Behind a mulching rotor, an 8 mm rubber flap hangs from the steel hood to stop chips and stones. This part clamps the flap's upper edge against the hood's outside and squeezes it to 7 mm. The hood is 1,220 mm wide between its side walls and has seven M8 threads in a level row, one in the middle and the rest 190 mm apart; its lower edge is 20 mm below that row, and the flap's upper edge 20 mm above it. The flap is beaten by debris from inside and dragged over stumps. One per machine, 120 a year.

Bolt heads alone would let the rubber tear out or gape between them, so a continuous strip has to spread their grip over 190 mm spans. Stiffness decides the thickness: a 6 mm strip is eight times as stiff as one of 3 mm, and presses on the rubber between the bolts as well.

The strip is S235, cut by laser with its holes in one go. It is 40 mm high, so it ends level with the flap's upper edge and the hood's lower edge, and backs the rubber as far down as the steel behind it goes. At 1,204 mm long it stays 8 mm clear of each side wall. The seven 9 mm holes lie on its middle line, so it can be fitted either way up. Rounded corners of 5 mm spare the rubber.

The part in FreeCAD (millimetres):

```python
"""Flap bar. Z counts from the rotor's axis, so the row of holes lies at z = -120; the face at x = 0 lies on the rubber."""

import FreeCAD as App
import Part
from FreeCAD import Vector

CLEAR = {3: 3.2, 5: 5.5, 6: 6.6, 8: 9, 10: 11, 12: 13.5, 14: 16, 16: 17.5, 20: 22}  # clearance holes
head_y = 610
flap_z = (-188, -100)
flap_bar_width = 40
flap_bar_t = 6
flap_screws = [(190 * k, flap_z[1] - flap_bar_width / 2) for k in range(-3, 4)]


def holes(places, d, t):
    return [Part.makeCylinder(d / 2, t + 2, Vector(-t - 1, y, z), Vector(1, 0, 0)) for y, z in places]


def flap_strip(height, t):
    width = 2 * head_y - 16
    strip = Part.makeBox(t, width, height, Vector(-t, -width / 2, flap_z[1] - height))
    corners = [e for e in strip.Edges if e.BoundBox.XLength > t / 2]
    strip = strip.makeFillet(5, corners)
    return strip.cut(holes(flap_screws, CLEAR[8], t))


result = flap_strip(flap_bar_width, flap_bar_t)
Part.show(result)
```
